Two of these, 12 mm apart, join a walking exoskeleton's thigh bar to its knee and hold the knee's drive. Datum: knee axis, x forward, y up.

Neighbours:
- Needle bearing, 26 x 10, on the axis. The shank's head between the pair is round, radius 26.
- A 6 mm stop pin at (0, 19.5), and a spacer's M6 bolt at (0, 40).
- Bearing cover: M3 screws on an 18 radius at 30, 150 and 270 degrees.
- Thigh bar, 32 wide, between the pair: M6 bolts at (0, 115) and (0, 185).
- The drive's yoke, also between them: an 8 mm fitted screw, its shoulder 25 long, at (-52.8, 191.0) and a 6 mm dowel at (-37.0, 193.8).
- The drive's body, 60 across, hangs from (-104, 182) down toward the shank's lever. Its 12 mm screw runs on to the lever's eye, at (-30, -73) with the knee straight.

The pair bears 100 N m at the knee, with 2.0 kN from the drive at (-104, 182). No gap may close on a finger. 40 a year.

Everything lies in one plane, so this is a flat plate: 8 mm of 7075, milled from 12 plate. Bearing seat and pin holes are cut in one set-up, because they must line up with the other cheek.

The lower end is round with radius 26, like the shank's head, so the two edges stay flush as the knee bends and pinch nothing between them. Behind them a finger could still be caught: as the knee straightens, the drive's screw comes in to 49 mm from the axis, which leaves 17 mm where a finger needs 25. So the drive's designer is asked for a closed gaiter with stiff ribs, right round the joint and the screw, and the knee must not run without it. The drive doesn't have it yet, so until then a gap still closes on a finger. The gaiter closes round the lower end of the drive's body and round this pair above the joint, and round the shank below the lever, so the cheek needs no holes for it. As it ends below the lever, its rear must fold by some 155 mm, from about 255 to 100, when the knee bends fully; the drive's own travel is only 121. It leaves 95 mm free behind the axis, where the eye on the screw's end reaches out to 90. The seat is reamed to 25.97 for the needle cup.

The top reaches back to the yoke. The drive's 2.0 kN acts 52 mm beyond the fitted screw, and the screw and dowel are only 16 apart. That puts up to 4.3 kN on this cheek's screw hole. The screw's shoulder ends 3 mm short of the outer face on the nut's side, so the cheek there bears on 8 × 5 mm with 108 MPa, which 7075 stands easily. Both holes have an edge of radius 8. The rear is hollowed with radius 40 below that reach, well clear of the drive's body.

Two windows save weight. Beside the lower one half of the 100 N m makes about 26 MPa. Beside the upper one the couple of the thigh bolts adds to the load from the knee pin: 76 N m on this cheek, taken by two ribs 29 mm apart, put 2.6 kN on the rear rib, which is 7.6 mm wide, or 43 MPa.

CAD program (CadQuery, mm):

```python
"""Thigh cheek. Its top reaches back to hold the knee actuator's yoke."""

import math
import cadquery as cq

BAR_W = 32
CHEEK_T, CHEEK_R = 8, 26  # cheeks and the shank's head are of one radius, so that no finger is caught between their edges
BOLT_HOLE = 6.6
STOP_PIN = 6
TIGHT = 0.02
BEARING_SEAT = 25.97
STOP_R = 19.5
SPACER_BOLT = (0, 40)  # keeps the knee's cheeks apart
CAP_SCREWS = [(18 * math.cos(math.radians(a)), 18 * math.sin(math.radians(a))) for a in (30, 150, 270)]
EYE_D = 8
CARRIER_R = 8
KNEE_ANCHOR = (-104, 182, 10)
THIGH_BOLTS = [(0, 185), (0, 115)]  # from the knee
CHEEK_TOP = 198
CHEEK_WINDOWS = [[(0, 64, 11), (0, 94, 11)], [(0, 134, 8), (2, 168, 7), (-14, 168, 7)]]
YOKE_PINS = (52, 68)


def polar(r, angle, centre=(0, 0)):
    return centre[0] + r * math.cos(math.radians(angle)), centre[1] + r * math.sin(math.radians(angle))


def runs(circles):
    """The straight runs of a line led round circles (x, y, r): it turns left round r > 0 and right round r < 0."""
    out = []
    for (x0, y0, r0), (x1, y1, r1) in zip(circles, circles[1:]):
        heading = math.degrees(math.atan2(y1 - y0, x1 - x0) - math.asin((r1 - r0) / math.hypot(x1 - x0, y1 - y0)))
        out.append((polar(r0, heading - 90, (x0, y0)), polar(r1, heading - 90, (x1, y1)), heading))
    return out


def turn(r, before, after):
    return (after - before) % 360 if r > 0 else -((before - after) % 360)


def course(*circles):
    """The closed outline of a line led anticlockwise round circles."""
    straights = runs([*circles, circles[0]])
    outline = cq.Workplane("XY").moveTo(*straights[0][0])
    for k, (_, end, heading) in enumerate(straights):
        x, y, r = circles[(k + 1) % len(circles)]
        onward, _, after = straights[(k + 1) % len(straights)]
        middle = polar(r, heading - 90 + turn(r, heading, after) / 2, (x, y))
        outline = outline.lineTo(*end).threePointArc(middle, onward)
    return outline.close()


def yoke_pins(anchor):
    """Where a yoke's cross bolt and dowel lie."""
    return [polar(distance, anchor[2], anchor[:2]) for distance in YOKE_PINS]


bolt, dowel = yoke_pins(KNEE_ANCHOR)
cheek = course(
    (0, 0, CHEEK_R),
    (BAR_W / 2 - 6, CHEEK_TOP - 6, 6),
    (*dowel, CARRIER_R),
    (*bolt, CARRIER_R),
    (-BAR_W / 2 - 42, 130, -40),
).extrude(CHEEK_T / 2, both=True)

# A fitted hole, chamfered at both mouths
cheek = (
    cheek.faces(">Z").workplane(origin=(0, 0, 0))
    .hole(BEARING_SEAT)
    .edges("%CIRCLE").filter(lambda e: math.isclose(e.radius(), BEARING_SEAT / 2, abs_tol=1e-4))
    .chamfer(0.4)
)

for corners in CHEEK_WINDOWS:
    cheek = cheek.cut(course(*corners).extrude(CHEEK_T, both=True))

cheek = (
    cheek.faces(">Z").workplane(origin=(0, 0, 0))
    .pushPoints(CAP_SCREWS).hole(3)
    .pushPoints([(0, STOP_R)]).hole(STOP_PIN - TIGHT)
    .pushPoints([SPACER_BOLT, *THIGH_BOLTS]).hole(BOLT_HOLE)
    .pushPoints([bolt]).hole(EYE_D)
    .pushPoints([dowel]).hole(STOP_PIN)
)

result = cheek
```
